A removable wall is needed between the dry leg of a rescue buoy and its flooded jet drive; 1,200 a year. It plugs into a polyethylene ring of 100 mm bore, which opens to 102.4 mm over the last 3.3 mm to let O-rings in. Measure from the ring's end face. There the ring has six M5 threads on a 57 mm radius at 30, 90 degrees and so on, and a 3 mm dowel at 15 degrees. On the wet side a motor bracket (86 mm flange, 57.9 mm pilot 2 mm long, M4 screws at 38.5 mm radius on the axes) seats 9 mm inside that face. Three M12 x 1.5 cable glands sit at 21 mm radius, at 205, 270 and 335 degrees. On the dry side go a speed controller (M3 at x ±28, y 17) and a battery foot (M4 at x ±28, y -26.5). The wall passes 25 W of battery heat and the controller's loss into the sea, and takes 170 N thrust and 2.8 N m. Outside the ring 125 mm diameter is clear. Stations must be able to pull it out with hand tools.

Heat, sea water and flat mounting faces point to aluminium 6061, turned from bar and anodised. The wet cup is turned first, then the plug, and the hole patterns are milled.

The 99.6 mm plug carries two grooves, 4.6 mm wide and 2.5 mm deep, for 3.5 mm O-rings. The squeeze is (3.5 - 2.7) / 3.5 = 23 per cent. An 88 mm cup brings the bracket's seat 9 mm inside the ring and still leaves 3.3 mm of wall behind the aft groove.

The web is 11 mm thick under the screws. M4 holes drilled 9.2 mm deep, point included, stay blind with 1.8 mm left, so no screw opens a leak. In the middle a 58 mm recess centres the bracket and thins the web to 6 mm, four turns for the glands.

The 124 mm flange takes the thrust on the ring. Two M5 threads in it hold anodes in use and jack the plug out for service. They are masked for anodising, since an anode protects the wall only through bare metal.

The model, in CadQuery:

```python
"""Bulkhead. z = 0 is the dry face and z points to the wet side, so the ring's end face lies at z = 20.
Seen from the wet side, y is up and angles run anticlockwise from x. Faces and seal stations are given as distances from the buoy's bow."""

import math
import cadquery as cq

PITCH = {3: 0.5, 4: 0.7, 5: 0.8, 10: 1.5, 12: 1.5}
CLEAR = {3: 3.4, 4: 4.5, 5: 5.5}
THREAD_DEPTH = {3: 7, 4: 7.1, 5: 9.5}
EDGE = 0.5
BAR_ANGLES = range(0, 360, 90)  # of the motor bracket's screws
KEY_ANGLES = (0, 180)
RING_FACE = 801
RING_BORE = 100
PLUG_GROOVE = (4.6, 2.5)
PLUG_PLAY = 0.4
PLUG_SEAL_STATIONS = (789, 795.5)
SEAL_LEAD = (1.2, 3.3)  # radial and axial size of the 20 degree lead-in for the O-rings
FLANGE_SCREW_R = 57
FLANGE_SCREW_ANGLES = range(30, 360, 60)
DOWEL_ANGLE = 15
PIN_ROOM = 3.6
DRY_FACE, WET_FACE, BULKHEAD_FLANGE_T, BULKHEAD_FLANGE_D, CUP_D = 781, 792, 6, 124, 88
JACK_R = 55
PILOT_D = 58
PILOT_DEPTH = 5
LEAD_R = 21
LEAD_ANGLES = (205, 270, 335)
GLAND_D = 12
BRACKET_SCREW_R = 38.5
TRAY_FLOOR = -35
FOOT_SCREW = (28, 8.5)
ESC_Y = 17
ESC_SCREW_X = 28


def tan(angle):
    return math.tan(math.radians(angle))


def polar(radius, angle):
    return radius * math.cos(math.radians(angle)), radius * math.sin(math.radians(angle))


def facing_aft(points, z):
    return [cq.Location((x, y, z)) for x, y in points]


def facing_forward(points, z):
    return [cq.Location((x, y, z), (1, 0, 0), 180) for x, y in points]


def turned(*points):
    """A solid of revolution about z, from (radius, z) corners."""
    return cq.Workplane("XZ").polyline(points).close().revolve(360, (0, 0, 0), (0, 1, 0))


def tap_drill(size):
    return round(size - PITCH[size], 2)


def drill_depth(size, thread):
    return thread + 1.6 * PITCH[size]


def drill_point(d):
    return d / 2 / tan(59)


def tapped(size):
    """A blind tapped hole, down from z = 0."""
    thread, core = THREAD_DEPTH[size], tap_drill(size)
    deep = drill_depth(size, thread)
    return turned((0, 1), (size / 2, 1), (size / 2, -thread), (core / 2, -thread), (core / 2, -deep), (0, -deep - drill_point(core)))


def groove(radius, z, width, depth):
    return [(radius, z - width / 2), (radius - depth, z - width / 2), (radius - depth, z + width / 2), (radius, z + width / 2)]


FLANGE_SCREWS = [polar(FLANGE_SCREW_R, a) for a in FLANGE_SCREW_ANGLES]
DOWEL = polar(FLANGE_SCREW_R, DOWEL_ANGLE)
BRACKET_SCREWS = [polar(BRACKET_SCREW_R, a) for a in BAR_ANGLES]
LEADS = [polar(LEAD_R, a) for a in LEAD_ANGLES]
FOOT_SCREWS = [(hand * FOOT_SCREW[0], TRAY_FLOOR + FOOT_SCREW[1]) for hand in (-1, 1)]
JACK_SCREWS = [polar(JACK_R, a) for a in KEY_ANGLES]
ESC_SCREWS = [(hand * ESC_SCREW_X, ESC_Y) for hand in (-1, 1)]


def bulkhead_outline():
    """(radius, z) of the bulkhead, from its dry face: the outside without its grooves, and the wet cup."""
    r, flange, seat, web = (RING_BORE - PLUG_PLAY) / 2, BULKHEAD_FLANGE_D / 2, RING_FACE - DRY_FACE, WET_FACE - DRY_FACE
    end, cup, pilot = seat + BULKHEAD_FLANGE_T, CUP_D / 2, PILOT_D / 2
    return ([(r - SEAL_LEAD[0], 0), (r, SEAL_LEAD[1]), (r, seat), (flange, seat), (flange, end - EDGE), (flange - EDGE, end)],
            [(cup + EDGE, end), (cup, end - EDGE), (cup, web), (pilot + EDGE, web), (pilot, web - EDGE), (pilot, web - PILOT_DEPTH)])


outside, cup = bulkhead_outline()
grooves = [p for station in PLUG_SEAL_STATIONS for p in groove(outside[1][0], station - DRY_FACE, *PLUG_GROOVE)]
m3, m4 = tapped(3), tapped(4)
bulkhead = (
    turned((0, 0), *outside[:2], *grooves, *outside[2:], *cup, (0, cup[-1][1]))
    .faces(">Z").workplane(origin=(0, 0, 0))
    .pushPoints(FLANGE_SCREWS).hole(CLEAR[5])
    .pushPoints(JACK_SCREWS).hole(5)
    .pushPoints([DOWEL]).hole(PIN_ROOM)
    .pushPoints(LEADS).hole(GLAND_D)
)
for place in facing_aft(BRACKET_SCREWS, WET_FACE - DRY_FACE) + facing_forward(FOOT_SCREWS, 0):
    bulkhead = bulkhead.cut(cq.Workplane(obj=m4.val().moved(place)))
for place in facing_forward(ESC_SCREWS, 0):
    bulkhead = bulkhead.cut(cq.Workplane(obj=m3.val().moved(place)))

result = bulkhead
```
